500 plasma torches a year each need a sleeve round their 18 mm insulator, which joins the torch's barrel to its screw-on cap and carries 15 A of pilot current to that cap for two seconds a start. With the underside of the insulator's 19.4 mm collar as datum, the barrel's M27 x 1 thread begins at its lower end, 14 mm down, and runs 11 mm up from there; the cap has an M22 x 1 thread from 21 to 29.5 mm down, and above it a smooth 23 mm bore up to 15.5 mm down, for a rubber ring of 1.5 mm cord. The current comes by a 1.5 mm brass pin that stands 10.75 mm from the axis and reaches 6 mm below the datum, and the cap is under air of up to 8 bar.

Two threads, a seal and an electrical joint meet in one ring, all round one axis. Turned C360 brass suits that: it threads well, conducts, and takes solder.

- **Bore:** 18.1 mm, which leaves 0.05 mm all round the insulator for glue.
- **Lower end:** an M22 x 1 thread for the cap, then a 22.9 mm collar that enters the cap's smooth bore. Its groove leaves 1.2 mm for the 1.5 mm ring, a squeeze of 20%, so air that passes the thread stops there.
- **Upper end:** an M27 x 1 thread, 10 mm long, for the barrel, then a plain 25.6 mm nose. No shoulder stops the barrel: unlocked, it can run up to 1 mm too far, and the cap, whose top edge is 14.5 mm down, leaves it only 0.5 mm. Turning the cap could then also turn the sleeve in the barrel and twist the pilot wire. So the barrel is set with its end flush with this thread's lower end, 14 mm down, and held there with medium threadlocker, which sets before the cap is first tightened. The barrel is phenolic laminate, against which threadlocker alone sets slowly and unsurely, so its thread is first wetted with the locker's activator. Tightening the cap takes about 0.2 × 450 N × 22 mm = 2 N m, which shears the locked thread with 2000 / (13.5 × π × 27 × 10) = 0.17 MPa. Such a locker holds several MPa on metal, and a tenth of that on the laminate is enough.
- **Pin:** a 1.6 mm hole, 6 mm deep, in the top face. At that radius it has 0.9 mm of brass inside it, and the pin passes the insulator's collar.
- **Thinnest full ring:** 1.25 mm, at the groove and the thread's relief. Pressure on the cap pulls with 0.8 × π/4 × 23² = 332 N, and tightening it by hand with about 450 N: 782 / 76 = 10 MPa. The pilot current is 0.2 A/mm².

CAD program (OpenSCAD, mm):

```openscad
// Anode sleeve. The cap screws onto its lower thread, the barrel onto its upper one.
// z counts up from the tip of the torch's nozzle; the underside of the insulator's collar, the datum, is at z = 62.
// Fitting: wet the barrel's thread with activator, put medium threadlocker on the upper thread, and set the barrel's end
// flush with that thread's lower end, at BARREL_Z. Let it set before the cap is first tightened.

$fn = 96;
eps = 0.01;

FINE = 1;  // pitch of the fine threads
RELIEF = 2;
BARREL_Z = 48;
BARREL_THREAD = 27;
BARREL_THREAD_L = 11;
BODY_D = 18;
GLUE = 0.05;
CAP_THREAD = 22;
CAP_THREAD_Z = 32.5;
CAP_SEAL_Z = 41;
CAP_SEAL_D = 23;
ANODE_Z = CAP_THREAD_Z + 1;
ANODE_COLLAR = CAP_SEAL_Z + 0.5;
ANODE_TOP = BARREL_Z + BARREL_THREAD_L + 3;
GROOVE_W = 2;
CAP_SEAL_AT = 44;
CAP_GROOVE = 1.2;
PILOT_R = 10.75;
PILOT_HOLE = 1.6;
PILOT_Z = 56;

// The groove in which an outside thread ends.
function relief_d(d, pitch) = d - 1.4 * pitch;

module seal_groove(bore, deep, z) {
    root = bore / 2 - deep;
    rotate_extrude()
        translate([root, z - GROOVE_W / 2])
            square([bore - root, GROOVE_W]);
}

bore = BODY_D / 2 + GLUE;
neck = relief_d(CAP_THREAD, FINE) / 2;
collar = CAP_SEAL_D / 2 - 0.05;
nose = relief_d(BARREL_THREAD, FINE) / 2;
thread_top = BARREL_Z + BARREL_THREAD_L - 1;

module sleeve() {
    difference() {
        rotate_extrude()
            polygon([
                [bore, ANODE_Z],
                [neck, ANODE_Z],
                [CAP_THREAD / 2, ANODE_Z + 0.7],
                [CAP_THREAD / 2, ANODE_COLLAR - RELIEF],
                [neck, ANODE_COLLAR - RELIEF],
                [neck, ANODE_COLLAR],
                [collar, ANODE_COLLAR],
                [collar, BARREL_Z],
                [BARREL_THREAD / 2, BARREL_Z],
                [BARREL_THREAD / 2, thread_top],
                [nose, thread_top + 0.7],
                [nose, ANODE_TOP],
                [bore, ANODE_TOP]
            ]);
        seal_groove(CAP_SEAL_D, CAP_GROOVE, CAP_SEAL_AT);
        translate([PILOT_R, 0, PILOT_Z])
            cylinder(d = PILOT_HOLE, h = ANODE_TOP - PILOT_Z + eps);
    }
}

sleeve();
```
